Inside a robot's joint drive a partition is needed between gears and motor, and it must carry the front bearing of the rotor, which turns at 5,500 rpm. Count depths backward from the rear face of the fixed ring gear, in a housing bore of 58 mm. In front, the gear's teeth stand out 1.2 mm, within a radius of 24.3 mm that narrows to 23.1, and the turning planet carrier 2.2 mm within 18.75 mm. Behind, the motor's windings begin at 3 mm and leave a bore of 45.6 mm; the rotor's collar begins at 7.4 mm. The bearing is 15 x 21 x 4 mm and lies from 2.95 to 6.95 mm. Screws, M3, pass through the ring gear into the housing on a 26 mm radius at 0, 125 and 235°, and at 180° on that radius a 2.94 mm peg on the windings wants a hole to set their angle. The drive must stay short. 42,000 a year.

Drive length is what I am saving, so the plate is dished. Its rim is 2.5 mm thick and fills the gap between ring gear and windings. Inside, it bulges back into the windings' bore, with 2 mm to spare, and the carrier turns in the hollow with 0.15 mm in front of a 1.5 mm floor. A flat plate would have to lie wholly behind the carrier, and push the motor back.

It is turned from 6061-T6, so that the 57.96 mm edge that centres it and the 21.02 mm bearing seat can run true to each other. The seat is in a 25 mm hub, and a 0.6 mm lip stops the bearing.

The screws are countersunk from behind, because the windings start half a millimetre away. Their uneven angles let the plate go in one way only. The countersinks just break the plate's edge; I accept that, since these screws only clamp. The heads may not: at their full 6.72 mm across they would reach a radius of 29.36 mm, 0.36 mm into the housing's wall. So the screws have their heads turned down to 5.8 mm, which clear the bore by 0.1 mm. The countersinks stay 6.72 mm across: in smaller ones these heads would stand out by 0.46 mm, and nearly touch the windings.

The part in FreeCAD (millimetres):

```python
"""Large bearing plate.

z = 0 is the drive's output face. The ring gear's rear face is at z = -28, and depths behind it run toward -z.
"""

import math
import FreeCAD as App
import Part
from FreeCAD import Vector


def sin(degrees):
    return math.sin(math.radians(degrees))


def cos(degrees):
    return math.cos(math.radians(degrees))


def polar(radius, angle):
    return radius * cos(angle), radius * sin(angle)


CLEAR = {2: 2.4, 2.5: 2.9, 3: 3.4, 4: 4.5, 5: 5.5}
SUNK_HEAD = 2.24  # ISO 10642: head diameter over thread size
LEAD_IN = 0.3
PILOT_PLAY = 0.04  # comes off the spigot


def turned(profile):
    """A solid of revolution about z through (radius, z) points."""
    points = [Vector(r, 0, z) for r, z in profile]
    face = Part.Face(Part.makePolygon(points + points[:1]))
    return face.revolve(Vector(0, 0, 0), Vector(0, 0, 1), 360)


def sunk(place, size, thickness, above=1):
    """A countersunk screw hole, from its mouth toward +z."""
    x, y, z = place
    r, sink = CLEAR[size] / 2, SUNK_HEAD * size
    depth = thickness + 0.5
    hole = turned([(0, -above), (sink / 2 + above, -above), (r, sink / 2 - r), (r, depth), (0, depth)])
    return hole.translated(Vector(x, y, z))


SUN_TEETH = 22
PLANET_TEETH = (18, 15)
RING_TEETH = [SUN_TEETH + PLANET_TEETH[0] + step for step in PLANET_TEETH]  # fixed 58, output 55
GEAR_GAP = 0.15
CAGE_T = 1
LIP = 1.5  # in front of the output bearing
BEARING_W = 8
PLATE_T, PLATE_DISH, PLATE_FLOOR, PLATE_LIP = 2.5, 1.3, 1.5, 0.6  # the plate is dished into the windings' bore, round the teeth and the carrier
ROTOR_BEARING = (15, 21, 4)  # 6702
ROTOR_HUB, ROTOR_LIP = 25, 19
BEARING_SLIP = 0.02
PEG_D, PEG_ANGLE = 3, 180  # on the potted windings; it clocks the stator in the bearing plate
GEAR_SCREWS = (0, 125, 235)  # uneven, so that the plate fits one way only

face = -7.5  # the housing's mounting face
gear_w = 11
module = 0.75
stator_d = 60
gear = (3, 26)  # the ring gear's screws: size, radius

gear_back = face - LIP - BEARING_W - gear_w
gear_d = stator_d - 2
teeth_back = gear_back - PLATE_DISH + 0.1
well = teeth_back - CAGE_T - GEAR_GAP  # the floor of the bearing plate's dish
rotor_bearing = well - PLATE_LIP - ROTOR_BEARING[2]  # the back face of the front rotor bearing
cage_radius = (RING_TEETH[1] - 5) * module / 2
tooth_rim = (RING_TEETH[0] / 2 + 1.8) * module  # the radius to which the ring gear stands back into the plate's dish


def plate_outside():
    """From the hub's end to the face on the ring gear."""
    r, hub, end, back = (gear_d - PILOT_PLAY) / 2, ROTOR_HUB / 2, rotor_bearing, gear_back - PLATE_T
    bulge, floor = cage_radius + 2, well - PLATE_FLOOR
    return [(hub - LEAD_IN, end), (hub, end + LEAD_IN), (hub, floor), (bulge - LEAD_IN, floor), (bulge, floor + LEAD_IN), (bulge, back),
            (r - LEAD_IN, back), (r, back + LEAD_IN), (r, gear_back - 0.1), (r - 0.1, gear_back)]


def plate_dish():
    """From the face on the ring gear down to the floor."""
    rim, cage, ledge = tooth_rim + 0.2, cage_radius + 0.4, gear_back - PLATE_DISH
    return [(rim + PLATE_DISH, gear_back), (rim, ledge), (cage, ledge), (cage, well)]


def rotor_seat(mouth, lip_end):
    """The seat of a rotor bearing, from its mouth to the end of its lip."""
    r, floor = (ROTOR_BEARING[1] + BEARING_SLIP) / 2, mouth + ROTOR_BEARING[2]
    return [(r + LEAD_IN, mouth), (r, mouth + LEAD_IN), (r, floor), (ROTOR_LIP / 2, floor), (ROTOR_LIP / 2, lip_end)]


def plate_holes():
    """The screws' heads are turned down to clear the housing; they lie flush only in full countersinks."""
    back = gear_back - PLATE_T
    screws = [sunk((*polar(gear[1], a), back), gear[0], PLATE_T) for a in GEAR_SCREWS]
    peg = Part.makeCylinder(PEG_D / 2, PLATE_T + 1.5, Vector(*polar(gear[1], PEG_ANGLE), back - 1))
    return [*screws, peg]


plate = turned(plate_outside() + plate_dish() + rotor_seat(rotor_bearing, well)[::-1])
for hole in plate_holes():
    plate = plate.cut(hole)

result = plate
Part.show(result)
```
